When a robot's shoulder joint overruns, this block ends its travel in both directions. Datum: the centre of its footprint on the turret's vertical pad, 122 mm below the shoulder axis; x across, v up, height outward from the pad.

The pad has two M10 threads at x = ±14, v = −8, and two Ø10 dowels, 12 mm proud, at x = ±17, v = 8. Two polyurethane buffers, Ø25 × 8 with M8 × 10 studs, face left and right, centred 116 mm below the axis. The arm's lugs arrive flat at x = ±34.6 and should press them by 0.4 mm. The lugs cover heights 24 to 50.

The shoulder's peak torque is 2500 N m. The arm's hub turns at radius 100 round the axis, and the arm itself passes 46 mm above the pad. Dust and spatter. We build 400 a year.

2500 N m at 116 mm is 21.6 kN on one buffer, about 34 mm above the pad. That wants a solid lump, so I mill it from C45 bar in two set-ups on a four-axis mill.

Lug positions and buffers fix the width at 54 mm. It is 38 mm high, which leaves 3 mm to the hub, and stands 44 mm off the pad, 2 mm under the arm.

The dowels take the shear: 10.8 kN each on 78.5 mm², or 138 MPa. Their holes are reamed 12.5 mm deep with a light sliding fit. The screws take the tipping. If the far one did it alone, 41 mm from the edge, it would carry 21.6 × 34 / 41 = 18 kN, about 310 MPa, so class 12.9 is ample. The heads are sunk 11 mm to stay clear of the arm.

The buffer threads pass close beside the counterbores, with little more than 1 mm between, so their positions need care.

The model, in CadQuery:

```python
"""Stop block."""

import math
import cadquery as cq

PITCH = 1.25  # M8
TAP_DRILL = 6.8  # M8
CLEARANCE = 11  # M10
COUNTERBORE = 18  # M10
DRILL_POINT = 140
BEARING_GRIP = 0.02

BUFFER_D = 25
BUFFER_STUD = (8, 10)
STOP_DOWEL = (10, 24)  # diameter, length; ISO 8734; two take the shear under the block
STOP_DOWEL_FREE = (STOP_DOWEL[0] + BEARING_GRIP, STOP_DOWEL[1] / 2 + 0.5)
STOP_BLOCK = (54, 38, 44)
STOP_BOLTS, STOP_DOWELS = ((-14, -8), (14, -8)), ((-17, 8), (17, 8))
SUNK = 11  # depth of the counterbore


def point_of(d, angle=DRILL_POINT):
    return d / 2 / math.tan(math.radians(angle / 2))


def before_reaming(d):
    """The stock drill under a reamer, in tenths."""
    return round(d - 0.2, 1)


def drill(d, depth, core, drilled):
    """A stepped drill with a conical point, which enters along -Z at the origin."""
    return (
        cq.Workplane("XZ")
        .polyline([
            (0, 0.5),
            (d / 2, 0.5),
            (d / 2, -depth),
            (core / 2, -depth),
            (core / 2, -drilled),
            (0, -drilled - point_of(core)),
        ])
        .close()
        .revolve(360, (0, 0, 0), (0, 1, 0))
    )


# Block with counterbored clearance holes
part = (
    cq.Workplane("XY")
    .box(*STOP_BLOCK, centered=(True, True, False))
    .faces(">Z")
    .workplane(origin=(0, 0, STOP_BLOCK[2]))
    .pushPoints(STOP_BOLTS)
    .cboreHole(CLEARANCE, COUNTERBORE, SUNK)
)

# Reamed dowel holes from below
d, depth = STOP_DOWEL_FREE
reamer = drill(d, depth, before_reaming(d), depth + 1).rotate((0, 0, 0), (1, 0, 0), 180)
for x, y in STOP_DOWELS:
    part = part.cut(reamer.translate((x, y, 0)))

# Tapped buffer holes in both ends
thread = math.ceil(BUFFER_STUD[1] + 1.5 * PITCH)
tap = drill(BUFFER_STUD[0], thread, TAP_DRILL, thread + 2 * PITCH)
for way in (-1, 1):
    part = part.cut(
        tap.rotate((0, 0, 0), (0, 1, 0), way * 90)
        .translate((way * STOP_BLOCK[0] / 2, 6, STOP_BLOCK[2] - BUFFER_D / 2))
    )

result = part
```
